This pin joins a scissor arm to the frame that carries a truck's forks. There is one on each side, so 600 a year.

Measured inward from the frame lug's outer face:
- lug, steel, 0 to 25 mm, reamed to 35 mm;
- arm with a graphite-plugged bronze bush, 25.5 to 53.5 mm, 35 mm bore;
- another arm sweeps past at 54 mm, so nothing may reach that far.

A 5 mm locking plate with a 35.2 mm hole lies on the lug's outer face and is screwed to the lug. The pin has to be held by it against turning and coming out.

The arm swings through 53° each time the forks reach out. With a full load shifted to one side, the pin carries 24 kN across the joint. It must go in from outside at assembly and come out for service. The air is dry and dusty, and nobody greases the joint.

The arm hangs beside the lug, so the pin is loaded on one side only. Reckoned from the bush's middle to the lug's middle, 27 mm, the moment is 24 kN x 27 mm = 650 Nm, or 155 MPa on a 34.95 mm pin. The bush sees about 27 MPa.

Strength would allow a plain steel. I choose heat-treated 42CrMo4 for its harder surface in an ungreased bush.

The pin is 58 mm long: 5 mm in the locking plate and 53 mm inward, which stops 1 mm short of the passing arm. The outer end has a 2 mm chamfer that takes the weld to the locking plate, so the weld can be dressed flush. This steel has to be preheated for that weld. The inner end has a lead-in for entering the bush.

The pin is turned, then welded to its plate. Only the plate is zinc plated; the pin stays bare where it runs in the bush.

The part in CadQuery (millimetres):

```python
"""Front pin. z runs inward from its outer end, which lies 5 mm outside the lug's outer face."""

import cadquery as cq

PLATE = 25
PLAY = 0.05
PIN = 35

d = PIN
length = 2 * PLATE + 8

s = d - PLAY

# half section (diameter, z)
points = [(0, 0), (s - 4, 0), (s, 2), (s, length - 2), (d - 3, length), (0, length)]

result = (
    cq.Workplane("XZ")
    .polyline([(d / 2, z) for d, z in points])
    .close()
    .revolve(360, (0, 0), (0, 1))
)
```
